This wheel carries a rubber ring that is squeezed between a motor's shaft on one side and a driven drum on the other. It also rolls a 17 g robot over a desk. Axial distances are from its middle plane.
- Tyre: O-ring 8 x 1.5 mm, to be stretched to an 8.5 mm bore, 11.5 mm outside. Nothing else may touch desk, shaft or drum.
- Axle: fixed steel pin, 1.5 mm. Its head is 2.5 mm across and 0.5 mm thick, with its underside 1.15 mm outboard.
- The wheel must shift 0.15 mm radially in any direction, so that shaft and drum share one load of 0.4 N.
- A fixed wall stands 1.7 mm inboard; the body shell leaves 1.85 mm outboard.
- 140 rpm, without lubrication, in classroom dust.
- Yearly need: 60,000.

Dry running on steel points to acetal, and the quantity to injection moulding. The bore is 1.8 mm on the 1.5 mm axle, which is the 0.15 mm of float all round that lets the tyre settle between shaft and drum. A counterbore takes the axle's head and leaves 0.1 mm under it.

The wheel is 3.1 mm wide, which leaves 0.15 mm to the inner wall. Its rim is 10.4 mm across, so the tyre stands 0.55 mm proud and is the only thing that touches. A half-round groove holds the cord; two slides close on it.

Three 1.5 mm spokes join hub and rim. With only 0.15 mm to the wall, a gate mark on the inner face would rub. I therefore sink a groove 0.6 mm deep round the hub and gate in it.

CAD program (CadQuery, mm):

```python
"""Wheel. Three spokes and a groove for the tyre; +z is its outer face."""

import cadquery as cq

TYRE_BORE = 8.5
TYRE_CORD = 1.5
WHEEL_FLOAT = 0.15
TYRE_R = TYRE_BORE / 2 + TYRE_CORD
WHEEL_D, WHEEL_W, WHEEL_HUB, WHEEL_RIM, SPOKE_W = 10.4, 3.1, 3.4, 6.8, 1.5
RELIEF_R, RELIEF_W, RELIEF_DEEP = 2.7, 2.0, 0.6  # a groove round the hub on the wheel's inner face, so that the gate's vestige runs clear of the chassis
AXLE_D = 1.5
AXLE_HEAD = 2.5
AXLE_HEAD_HIGH = 0.5

groove_r = TYRE_R - TYRE_CORD / 2
groove = (
    cq.Workplane("XZ")
    .moveTo(groove_r + 1, TYRE_CORD / 2)
    .lineTo(groove_r, TYRE_CORD / 2)
    .threePointArc((groove_r - TYRE_CORD / 2, 0), (groove_r, -TYRE_CORD / 2))
    .lineTo(groove_r + 1, -TYRE_CORD / 2)
    .close()
    .revolve(360, (0, 0, 0), (0, 1, 0))
)

window_sketch = (
    cq.Sketch()
    .circle(WHEEL_RIM / 2)
    .circle(WHEEL_HUB / 2 + 0.3, mode="s")
    .parray(WHEEL_D / 4, 0, 360, 3)
    .rect(WHEEL_D / 2, SPOKE_W, mode="s")
    .reset()
    .vertices()
    .fillet(0.45)
    .reset()
)
windows = (
    cq.Workplane("XY")
    .placeSketch(window_sketch)
    .extrude(WHEEL_W, both=True, taper=-1)
    .rotate((0, 0, 0), (0, 0, 1), -90)
)

relief = (
    cq.Workplane("XZ", origin=(RELIEF_R, 0, -WHEEL_W / 2))
    .placeSketch(cq.Sketch().rect(RELIEF_W, 2 * RELIEF_DEEP).vertices().fillet(0.5).reset())
    .revolve(360, (-RELIEF_R, 0, 0), (-RELIEF_R, 1, 0))
)

wheel = (
    cq.Workplane("XY")
    .cylinder(WHEEL_W, WHEEL_D / 2)
    .cut(groove)
    .cut(windows)
    .cut(relief)
    .faces(">Z")
    .workplane(origin=(0, 0, 0))
    .cboreHole(AXLE_D + 2 * WHEEL_FLOAT, AXLE_HEAD + 2 * (WHEEL_FLOAT + 0.05), AXLE_HEAD_HIGH)
)

result = wheel
```
